Two of the three motors behind the robot's forearm drive toothed belts, and each must shift sideways to tension its belt. We want the piece between such a motor and the aluminium plate that carries it.

From the motor's axis: its flange is 72 square, with a 60 mm pilot 3 high and four 5.5 mm holes on a 75 circle. The plate is 12 thick, can be tapped M6 anywhere, and ends 53 below the axis and 74 above. The shaft and a pulley of 42 diameter pass through to the plate's far side. A fixed motor, also 72 wide, stands 75 to one side. Travel is 2 mm each way. The motor weighs 2.9 kg and the belt pulls up to 150 N. All screws must be reached from the motor's side. 3,000 a year.

What is needed is a flat plate that holds the motor firmly and slides on its own screws. I cut it from 8 mm S235 by laser, tap it and paint it. Steel of that thickness gives the four M5 motor screws enough thread without nuts, which nobody could reach.

Width is the tight direction. At 72 mm, the plate leaves 3 mm to the next motor, and still 1 mm at the end of its travel. So the clamping screws go above and below the motor, and the plate is 102 high. Four slots at ±27.5 and ±44 take M6 screws, with 2 mm of travel each way.

A 60.3 mm hole centres the motor's pilot and lets the pulley through. Four M6 at 5 kN hold 3 kN by friction (4 x 5 x 0.15), twenty times the belt's pull.

CAD program (build123d, mm):

```python
"""Motor slide."""

import math
from typing import NamedTuple
from build123d import *

ORIGIN = (0, 0, 0)
FLOOR = Location()
DRILL_POINT = 140
PITCH = {3: 0.5, 4: 0.7, 5: 0.8, 6: 1, 8: 1.25, 10: 1.5, 12: 1.75, 14: 1.5, 16: 1.5, 20: 1.5, 50: 1.5}
CLEARANCE = {3: 3.4, 4: 4.5, 5: 5.5, 6: 6.6, 8: 9, 10: 11, 20: 22}
WAY = {"+X": Vector(1, 0, 0), "-X": Vector(-1, 0, 0), "+Y": Vector(0, 1, 0), "-Y": Vector(0, -1, 0), "+Z": Vector(0, 0, 1), "-Z": Vector(0, 0, -1)}
CUT = Mode.SUBTRACT


def spot(axis, level, u=0, v=0, centre=ORIGIN):
    """A point at a level along an axis; u and v are the other two coordinates, in the order x, y, z."""
    return Vector(centre) + Vector({"X": (level, u, v), "Y": (u, level, v), "Z": (u, v, level)}[axis[-1]])


def polar(radius, angle, centre=(0, 0)):
    return centre[0] + radius * math.cos(math.radians(angle)), centre[1] + radius * math.sin(math.radians(angle))


def ring(circle, count, first=0, centre=(0, 0)):
    return [polar(circle / 2, first + 360 * k / count, centre) for k in range(count)]


def grid(us, vs):
    return [(u, v) for u in us for v in vs]


def facing(side, level, u=0, v=0, centre=ORIGIN, spin=0):
    """The place of a piece whose z points to that side."""
    across = WAY["+Y" if side[1] == "X" else "+X"]
    return Location(Plane(spot(side, level, u, v, centre), across, WAY[side])) * Rot(0, 0, spin)


class Holes(NamedTuple):
    """Holes of one size in a face that looks to one side. A tapped hole's d and depth are its thread's."""
    side: str
    level: float
    places: list
    d: float
    depth: float
    tapped: bool = False
    through: bool = False
    sunk: tuple = ()  # counterbore: diameter, depth
    reamed: bool = False
    proud: float = 0  # how far a curved face may stand above the level
    frame: Location = FLOOR  # turns a slanted hole into its place
    point: float = DRILL_POINT

    @property
    def drill(self):
        return self.d - PITCH[self.d] if self.tapped else self.d

    @property
    def drilled(self):
        return self.depth + (1 if self.through else 3 * PITCH[self.d] if self.tapped else 0)

    def seats(self, height=0):
        """Where the screws stand, with their heads this far above the face."""
        return [self.frame * facing(self.side, self.level, *p) * Pos(0, 0, height) for p in self.places]


def tapped(side, level, places, size, depth, **more):
    return Holes(side, level, places, size, depth, tapped=True, **more)


def outline(corners, radius=0):
    face = Face(Wire.make_polygon(corners))
    face = face if face.normal_at().Z > 0 else Face(Wire.make_polygon(corners[::-1]))
    return face.fillet_2d(radius, face.vertices()) if radius else face


def oblong(u0, u1, v0, v1, radius=0):
    return outline([(u0, v0), (u1, v0), (u1, v1), (u0, v1)], radius)


def slot(start, end, width):
    with BuildSketch(mode=Mode.PRIVATE) as sketch:
        SlotCenterPoint((Vector(start) + Vector(end)) / 2, end, width)
    return sketch.sketch.face()


def turned(section, axis="Z", centre=ORIGIN, mode=Mode.ADD):
    """Revolves corners (radius, level) or (radius, level, fillet) about an axis."""
    corners = [spot(axis, level, radius, 0, centre) for radius, level, *_ in section]
    face = Face(Wire.make_polygon(corners))
    for corner, (_, _, *blend) in zip(corners, section):
        if blend:
            face = face.fillet_2d(*blend, face.vertices().sort_by_distance(corner)[:1])
    return revolve(face, Axis(centre, spot(axis, 1)), mode=mode)


def drill(*patterns):
    for h in patterns:
        r, core = h.d / 2, h.drill / 2
        mouth = [(h.sunk[0] / 2, h.proud), (h.sunk[0] / 2, -h.sunk[1]), (r, -h.sunk[1])] if h.sunk else [(r, h.proud)]
        if h.through:
            foot = [(r, -h.drilled), (0, -h.drilled)]
        else:
            thread_end = [(r, -h.depth), (core, -h.depth)] if h.tapped else []
            foot = [*thread_end, (core, -h.drilled), (0, -h.drilled - core / math.tan(math.radians(h.point / 2)))]
        hole = turned([(0, h.proud), *mouth, *foot], mode=Mode.PRIVATE).solid()
        add([hole.moved(place) for place in h.seats()], mode=CUT)


class Motor(NamedTuple):
    side: float
    length: float
    flange: float
    pilot: float
    circle: float
    screw: int
    shaft: float
    reach: float  # of the shaft; negative for a hollow one

    @property
    def small(self):
        return self.side < 100

    def holes(self, centre=(0, 0)):
        return ring(self.circle, 4, 45, centre)

    def end_thread(self):
        """The centre thread to DIN 332 D in the shaft of a larger motor, 19 or 24 thick; not used here."""
        return tapped("+Z", self.reach, [(0, 0)], *{24: (8, 19), 19: (6, 16)}[self.shaft])


WRIST_MOTOR = Motor(72, 145, 9, 60, 75, 5, 14, 45)
SLIDE, SLIDE_OUTLINE, SLIDE_SCREWS, SLIDE_TRAVEL = 8, (-36, 36, -51, 51, 6), grid((-27.5, 27.5), (-44, 44)), 2  # the outer motors slide so far each way to tension their belts
SLIDE_THREADS = tapped("+Z", SLIDE, WRIST_MOTOR.holes(), 5, SLIDE, through=True)


def motor_slide_blank():
    slots = [slot((u - SLIDE_TRAVEL, v), (u + SLIDE_TRAVEL, v), CLEARANCE[6]) for u, v in SLIDE_SCREWS]
    with BuildSketch() as blank:
        add(oblong(*SLIDE_OUTLINE))
        Circle(WRIST_MOTOR.pilot / 2 + 0.15, mode=CUT)
        add(slots, mode=CUT)
    return blank.sketch


with BuildPart() as slide:
    extrude(motor_slide_blank(), SLIDE)
    drill(SLIDE_THREADS)

result = slide.part
```
